Each leg of a 1.6 kg walking robot hangs from a twist servo's horn, 20 mm across with four screws on a 16 mm circle, and this part joins that horn to the hip's roll servo below. It turns ±30 degrees under a fixed bearing ring, 27 to 34 mm across, whose face is level with the horn's within 0.1 mm and which is cut off 10 mm outward of the twist axis; on one leg the part presses on it with a tilt of 0.6 N m. The roll axis crosses under the twist axis, fore and aft, with horn faces 47 mm apart. What rolls between them reaches 10.25 mm above the roll axis from 10 mm outward to 30 mm inward, and 4.5 mm above it at two end plates, whose outer faces are 14.5 mm outward and 34.5 mm inward. Its inner end rises by 10 degrees and its outer end by 80. Yearly need: 40,000.

The web does two jobs here: it bolts to the horn and it is the sliding face of the bearing. It therefore has to be flat and wide enough for the whole ring at every twist. The ring's cut end, turned 30 degrees, comes to 15.5 mm outward of the axis, so the web's flat runs to 16. Inward it runs to 28.

I bend it from 1 mm 5052-H32 in a progressive die, with two cheeks 47 mm apart inside. They narrow from nearly the web's width down to a 20.5 mm round over each roll horn, so the tilt spreads into the web along a long bend.

Lips 5.5 mm high stiffen the web's free edges. The web's top is 21.5 mm above the roll axis, which leaves the lips' edges at 16. The rolling parts rise to 15.3 at 10 degrees, so they pass. When the leg rolls outward, their outer end rises to 15.2 at most and passes too.

The model, in build123d:

```python
"""Hip yoke."""

import math
from functools import cache
from build123d import *

T = 1  # the sheet's thickness
BEND_R = 1
BEND = BEND_R + T  # what a square bend takes off an outside size
CORNER_R = 1.5
CLEAR = 2.2  # for 2 mm screws
HORN_FACE = 23.5
HORN_PCD = 16
EYE_D = 10  # a bracket's opening over the centre screw
CHEEK = 20.5
U_REACH = 21.5
YOKE_WEB, YOKE_CHEEK, YOKE_LIP = (-16, 28), (-14, 25.5), 5.5


def fold(wall, start, end, angle=90):
    """Adds the bend along an edge of a wall, whose metal lies left of start to end; returns the plane of the next wall."""
    a, b = wall.from_local_coords(start), wall.from_local_coords(end)
    edge = Plane((a + b) / 2, x_dir=a - b, z_dir=wall.z_dir)
    lift, half = (T + BEND_R if angle > 0 else -BEND_R), (b - a).length / 2
    section = Face(Wire.make_polygon([edge.from_local_coords((x, 0, z)) for x, z in ((-half, 0), (half, 0), (half, T), (-half, T))]))
    revolve(section, Axis(edge.from_local_coords((0, 0, lift)), edge.x_dir * math.copysign(1, angle)), abs(angle))
    return Plane(edge.location * Pos(0, 0, lift) * Rot(angle, 0, 0) * Pos(0, 0, -lift))


def tab(width, height, radius=CORNER_R):
    """A flange's outline, standing on the x axis, with its free corners rounded."""
    with BuildSketch() as outline:
        Rectangle(width, height, align=(Align.CENTER, Align.MIN))
        if radius:
            fillet(outline.vertices().group_by(Axis.Y)[-1], radius)
    return outline.sketch


def lip(wall, start, end, height, angle=90, radius=CORNER_R):
    """Adds a plain flange of that outside height; returns its plane."""
    flange = fold(wall, start, end, angle)
    extrude(flange * tab(math.dist(start, end), height - BEND, radius), T)
    return flange


def straddle(cheek, inside, start, end):
    """Adds two cheeks at z = +-inside and the web that joins them along the cheek's edge from start to end; returns the web's plane."""
    for z in (inside, -inside - T):
        extrude(Plane.XY.offset(z) * cheek, T, dir=(0, 0, 1))
    web = fold(Plane.XY.offset(inside), start, end, -90)
    fold(Plane.XY.offset(-inside - T), start, end, 90)
    span = 2 * (inside - BEND_R)
    extrude(web * tab(math.dist(start, end), span, 0), T)
    return web.shift_origin(web.from_local_coords((0, span / 2)))


def horn_spots(clock=0):
    return [(HORN_PCD / 2 * math.cos(a), HORN_PCD / 2 * math.sin(a)) for a in (math.radians(clock + 90 * k) for k in range(4))]


def horn_holes(clock=0):
    """The opening and the four screw holes over a horn."""
    with BuildSketch() as holes:
        Circle(EYE_D / 2)
        with Locations(horn_spots(clock)):
            Circle(CLEAR / 2)
    return holes.sketch


def tangent_point(point, centre, radius, side):
    """Where a line from point touches the circle."""
    dx, dy = point[0] - centre[0], point[1] - centre[1]
    a = math.atan2(dy, dx) + side * math.acos(radius / math.hypot(dx, dy))
    return (centre[0] + radius * math.cos(a), centre[1] + radius * math.sin(a))


@cache
def make_hip_yoke():
    """Hangs on the yaw horn and straddles the roll servo; +x is up, +y inward."""
    root, half, reach = U_REACH - BEND, CHEEK / 2, HORN_FACE - BEND
    outer, inner = YOKE_CHEEK
    knees = (root - 2, outer), (root - 2, inner)
    with BuildSketch() as cheek:
        Polygon(tangent_point(knees[0], (0, 0), half, -1), knees[0], (root, outer), (root, inner), knees[1], tangent_point(knees[1], (0, 0), half, 1), align=None)
        Circle(half)
        add(horn_holes(), mode=Mode.SUBTRACT)
    web = Plane.YZ.offset(U_REACH - T)
    with BuildPart() as yoke:
        straddle(cheek.sketch, HORN_FACE, (root, outer), (root, inner))
        with BuildSketch(web):
            with Locations((sum(YOKE_WEB) / 2, 0)):
                Rectangle(YOKE_WEB[1] - YOKE_WEB[0], 2 * reach)
        extrude(amount=T)
        for s, y in zip((-1, 1), YOKE_WEB):
            lip(web, (y, -s * reach), (y, s * reach), YOKE_LIP, -90)
        extrude(web * horn_holes(45), T, mode=Mode.SUBTRACT)
    return yoke.part


result = make_hip_yoke()
```
